- Carries a drive roller that pushes a camera cable, with the pulley and gear (or plain sleeve) beside it.
- Positions along the shaft, in mm from the outer face of the first bearing:
  - bearings 10 × 22 × 6, inner rings 13.8 across, at 0 to 6 and 45 to 51
  - roller hub, 12 to 24
  - pulley, 24 to 35
  - gear or sleeve, 35 to 44.85
- Hub, pulley and gear have 10 mm bores with 3 mm keyways, and slide on from the second bearing's end.
- Only 0.6 mm is free beyond each bearing.
- Torque: 2 N·m rated, 4 N·m if the roller jams. The cable is pressed on with 68 N.
- Open to damp.
- Two per machine, 24 a year.

All the hubs come on from one end, so the shaft needs only one shoulder. It is turned from 303 stainless to 51 mm long and 10 mm across. A 13 mm collar from 6 to 12 mm fills the space between the first bearing and the roller, and stays below the 13.8 mm inner ring. The other parts then stack against each other up to the second bearing, without clips.

One keyseat, 3 mm wide and 28 mm long, runs from 14 to 42 mm. A single key drives roller, pulley and gear, which also keeps the three keyways in line.

The seat is 1.8 mm deep. Taking what is left as an 8.2 mm round, a jam at 4 N·m twists it to 16 × 4,000 / (π × 8.2³) = 37 MPa, low for this steel. Stainless needs no plating that would spoil the bearing fits.

The part in build123d (millimetres):

```python
"""Roller shaft."""

from math import acos, atan2, cos, hypot, pi, sin
from build123d import *

LEAD = 0.4  # lead-in of seats and shaft ends
SHAFT = 10
COLLAR = 13
BEARING_W = 6
HOUSING_X = (-160, -113)
TETHER_X = -140
ROLLER_W = 12
ROOM_X = -152
WAYS = {"+X": (1, 0, 0), "-X": (-1, 0, 0), "+Y": (0, 1, 0), "-Y": (0, -1, 0), "+Z": (0, 0, 1), "-Z": (0, 0, -1)}


def outline(*corners):
    """A polygon; a corner (u, v, r) is rounded."""
    area = sum(a[0] * b[1] - b[0] * a[1] for a, b in zip(corners, corners[1:] + corners[:1]))
    with BuildSketch(mode=Mode.PRIVATE) as sketch:
        Polygon(*[c[:2] for c in corners][:: 1 if area > 0 else -1], align=None)
        for u, v, r in (c for c in corners if len(c) > 2 and c[2]):
            fillet(sketch.vertices().sort_by_distance((u, v, 0))[0], r)
    return sketch.sketch


def hull(*circles):
    """The face inside a band drawn round circles (u, v, r), listed anticlockwise."""
    pairs = list(zip(circles, circles[1:] + circles[:1]))
    normals = [atan2(b[1] - a[1], b[0] - a[0]) - acos((a[2] - b[2]) / hypot(b[0] - a[0], b[1] - a[1])) for a, b in pairs]
    on = lambda c, t: (c[0] + c[2] * cos(t), c[1] + c[2] * sin(t))
    with BuildSketch(mode=Mode.PRIVATE) as sketch:
        with BuildLine():
            for (a, b), t, onward in zip(pairs, normals, normals[1:] + normals[:1]):
                Line(on(a, t), on(b, t))
                ThreePointArc(on(b, t), on(b, t + (onward - t) % (2 * pi) / 2), on(b, onward))
        make_face()
    return sketch.sketch


def slot(a, b, width):
    return hull((*a, width / 2), (*b, width / 2))


def pad(sketch, axis, a, b, mode=Mode.ADD):
    """Extrudes a sketch from a to b along X, Y or Z."""
    plane = {"X": Plane.YZ.offset(a), "Y": Plane.XZ.offset(-a), "Z": Plane.XY.offset(a)}[axis]
    extrude(plane * sketch, amount=abs(b - a), dir=WAYS[("+" if b > a else "-") + axis], mode=mode)


def pocket(sketch, axis, a, b):
    pad(sketch, axis, a, b, Mode.SUBTRACT)


def turned(outside, inside=(), lead=LEAD):
    """Revolves steps (diameter, length) that rise from z = 0; outer corners get a lead-in, but not those of a groove."""
    def side(steps):
        points, z = [], 0
        for d, length in steps:
            points += [(d / 2, z), (d / 2, z + length)]
            z += length
        return points

    loop = side(outside) + side(inside or [(0, sum(length for _, length in outside))])[::-1]
    points, n = [], len(loop)
    for k, p in enumerate(loop):
        before, after = Vector(loop[k - 1]) - Vector(p), Vector(loop[(k + 1) % n]) - Vector(p)
        beyond = [Vector(loop[(k + j) % n]) - Vector(loop[(k + j + 1) % n]) for j in (-2, 1)]
        groove = any(abs(b.X) < 1e-6 and b.length <= 2 and a.X < 0 and loop[(k + j) % n][0] >= p[0]
                     for a, b, j in zip((before, after), beyond, (-3, 3))) and k < 2 * len(outside)
        if lead and p[0] > 0 and after.cross(before).Z > 0 and min(before.length, after.length) > 2 * lead and not groove:
            points += [tuple(Vector(p) + v.normalized() * lead)[:2] for v in (before, after)]
        else:
            points.append(p)
    revolve(Plane.XZ * outline(*points), Axis.Z)


def keyseat(shaft, key, start, length):
    """DIN 6885 seat on the +X side of a shaft."""
    pocket(slot((0, start + key / 2), (0, start + length - key / 2), key), "X", key_floor(shaft, key), shaft)


def key_floor(shaft, key):
    return shaft / 2 - 0.6 * key


ROLLER_X = TETHER_X - ROLLER_W / 2
ROLLER_KEY = 28  # one key drives roller, pulley and gear

with BuildPart() as part:
    turned([(SHAFT, BEARING_W), (COLLAR, ROLLER_X - ROOM_X), (SHAFT, HOUSING_X[1] + BEARING_W - ROLLER_X)])
    keyseat(SHAFT, 3, ROLLER_X - ROOM_X + BEARING_W + 2, ROLLER_KEY)

result = part.part
```
